- Anchors one busbar screw in a moulded insulating block; live at 660 V, but carries no load current.
- Datum: centre of the top face, depths measured down.
- A copper bar with a 7 mm hole lies on the top face, which is level with the block's surface. Keep the pressure on the bar under 100 MPa.
- Screw: M6 × 1. Its tip is 5.4 deep with the thickest bar clamped and 13.4 deep with none, and it must run home in both cases.
- Block: 18 wide, and 17.5 deep at its thinnest place. At least 2.5 of insulation must stay under this part and at its sides.
- The block's compound flows under pressure before it sets and must not reach the thread.
- Loads: 6 N·m of tightening torque, 5 kN of clamp force, 450 N sideways.
- Indoors, -40 to +70 °C.
- 200,000 a year.

At 200,000 a year this is a job for free-cutting brass on a bar lathe. The stock is 11.5 mm round, the size of the collar.

The collar is there for the bar: round a 7 mm hole it offers 65 mm², so 5 kN presses at 76 MPa. The 9 mm shank alone would give 200. Below the 2 mm collar the shank is knurled to take the 6 N·m. Two grooves, 2 mm wide and 0.6 deep, fill with compound and hold against pulling out.

The hole is blind to keep compound off the thread. It is tapped to 10.4 mm, then opens to a 6.2 mm relief down to 13.9. The tap's lead runs out there, and the screw's tip passes through with 0.5 mm to spare when no bar is fitted. A floor of 0.8 mm makes the length 14.7, inside the 15 that the block allows.

The part in build123d (millimetres):

```python
"""Bar insert."""

from build123d import *

M6, M6_PITCH = 6, 1
BAR_INSERT = dict(d=9, length=14.7, thread=M6, pitch=M6_PITCH, tapped=10.4, drilled=13.9, grooves=(3, 7.5))
MOUTH_CHAMFER, END_CHAMFER = 0.4, 1
GROOVE_W, GROOVE_DEPTH = 2, 0.6  # hold against pulling out
COLLAR_D, COLLAR_T = 11.5, 2  # takes 5 kN of clamp force at 76 MPa round a bar's hole of 7
RELIEF_D = 6.2  # below a bar insert's thread, for the tap's lead and the screw's tip


def make_grooves(d, grooves, **_):
    """The rings that are turned out of an insert."""
    with BuildPart() as rings:
        with BuildSketch(*[Plane.XY.offset(-depth) for depth in grooves]):
            Circle(d)
            Circle(d / 2 - GROOVE_DEPTH, mode=Mode.SUBTRACT)
        extrude(amount=-GROOVE_W)
    return rings.part


def make_bar_anchor():
    """A bar insert's outside, hanging from its top face."""
    # The shank is knurled against turning and drawn plain at its crests
    with BuildPart() as anchor:
        with BuildSketch():
            Circle(COLLAR_D / 2)
        extrude(amount=-COLLAR_T)
        with BuildSketch():
            Circle(BAR_INSERT["d"] / 2)
        extrude(amount=-BAR_INSERT["length"])
        chamfer(anchor.edges().sort_by(Axis.Z)[0], END_CHAMFER)
        add(make_grooves(**BAR_INSERT), mode=Mode.SUBTRACT)
    return anchor.part


def make_bore(thread, pitch, tapped, drilled, **_):
    """An insert's tapped hole: blind, so that no compound enters the thread."""
    core_r = (thread - pitch) / 2
    with BuildPart() as bore:
        with BuildSketch(Plane.XZ):
            Polygon((0, 0), (0, -drilled), (core_r, -drilled),
                    (core_r, -tapped), (thread / 2, -tapped), (thread / 2, -MOUTH_CHAMFER),
                    (thread / 2 + MOUTH_CHAMFER, 0), align=None)
        revolve(axis=Axis.Z)
    return bore.part


with BuildPart() as insert:
    add(make_bar_anchor())
    add(make_bore(**BAR_INSERT), mode=Mode.SUBTRACT)
    with BuildSketch(Plane.XY.offset(-BAR_INSERT["drilled"])):
        Circle(RELIEF_D / 2)
    extrude(amount=BAR_INSERT["drilled"] - BAR_INSERT["tapped"], mode=Mode.SUBTRACT)

result = insert.part
```
